Each robot arm swings round a pulley that stands still; a belt from it keeps the plate at the arm's end level. z runs outwards from the bearing housing's face.

- Two M3 threads in the face, 18.5 mm above and below the axis.
- A bearing 24 mm in diameter, its outer side 1 mm below the face, needs keeping in.
- A 15 mm shaft turns through the middle. The arm's hub turns outside, from z 9, with a 32 mm bore that ends at z 17.2.
- Belt: HTD 3M, 4 mm wide, middle at z 14.9. The pulley at the far end has 26 teeth and turns with the plate.
- The hub carries a 4 mm pin at 26 mm radius, reaching in to z 2. With the arm upright it is at the bottom. The arm must stop at 115 degrees either way, against 1.9 N m.

The plate's level needs a fine adjustment of about a degree. 120 a year.

Level motion needs a 1:1 belt, so this pulley also has 26 teeth. Its body is 24.1 mm in diameter and ends at z 17, just short of the hub. A 16 mm bore clears the shaft.

One flange, 5 mm thick, does the other jobs:
- A ring 0.9 mm high on its back reaches into the housing and keeps the bearing in, with 0.1 mm of play.
- Its upper part widens to a sector of 29 mm radius, 60.6 degrees either side of upright. The pin's side meets its edge when the arm has turned 115 degrees, with 1,900 / 26 = 73 N.
- Its screw holes are 4 mm for M3 screws. That play of 0.5 mm at 18.5 mm turns the pulley 1.5 degrees either way, to set the level.

The screw heads end at z 8, 1 mm short of the turning hub.

Flange and teeth are milled from one piece of 6061, the teeth as 2 mm round grooves. Hard anodising protects them from belt wear.

CAD program (CadQuery, mm):

```python
"""Shoulder pulley. It doesn't turn; its flange holds the bearing in, and its sector stops the swing.

Here z = 0 lies 8 mm outside the housing's face, so the flange's back is at z = -8.
"""

import math
import cadquery as cq

BELT_PITCH = 3
BELT_LAND = 0.38
LEVEL_TEETH = 26
LEVEL_R = LEVEL_TEETH * BELT_PITCH / (2 * math.pi) - BELT_LAND
SWING = 115
FACE = 44
BLOCK_Y = 36
SHAFT_D = 15
BEARING_D = 24
FLANGE_T = 5
FLANGE_SCREW = 18.5
STOP_R = 26
HUB_FLOOR = 9.2
LEVEL_W = 4
LEVEL_Z = 6.9
GROOVE_D = 2
GROOVE_IN = 0.2


def plane_at(z):
    return cq.Workplane("XY", origin=(0, 0, z))


def pulley_grooves(low, high):
    """HTD 3M."""
    return (
        plane_at(low)
        .polarArray(LEVEL_R - GROOVE_IN, 0, 360, LEVEL_TEETH)
        .circle(GROOVE_D / 2)
        .extrude(high - low)
    )


low = BLOCK_Y - FACE
open_ = math.radians(180 - SWING) - math.asin(2 / STOP_R)
x, y = 60 * math.sin(open_), 60 * math.cos(open_)

sector = plane_at(low).polyline([(0, 0), (x, y), (0, 60), (-x, y)]).close().extrude(FLANGE_T)
flange = (
    plane_at(low)
    .circle(STOP_R + 3)
    .extrude(FLANGE_T)
    .intersect(sector)
    .union(plane_at(low).circle(FLANGE_SCREW + 4.5).extrude(FLANGE_T))
    .edges("|Z")
    .filter(lambda e: e.Center().y > 1 and math.hypot(e.Center().x, e.Center().y) < FLANGE_SCREW + 5)
    .fillet(2.2)
)

pulley = (
    flange
    .union(plane_at(low).circle(LEVEL_R).extrude(LEVEL_Z + LEVEL_W / 2 + 0.1 - low))
    .union(plane_at(low - 0.9).circle((BEARING_D - 0.1) / 2).circle(21 / 2).extrude(0.9))
    .cut(plane_at(low).circle((SHAFT_D + 1) / 2).extrude(HUB_FLOOR - low))
    .cut(pulley_grooves(LEVEL_Z - LEVEL_W / 2 - 1, HUB_FLOOR))
    .cut(
        plane_at(low)
        .pushPoints([(0, FLANGE_SCREW), (0, -FLANGE_SCREW)])
        .circle(4 / 2)
        .extrude(FLANGE_T)
    )  # their play sets the plate's level
)

result = pulley
```
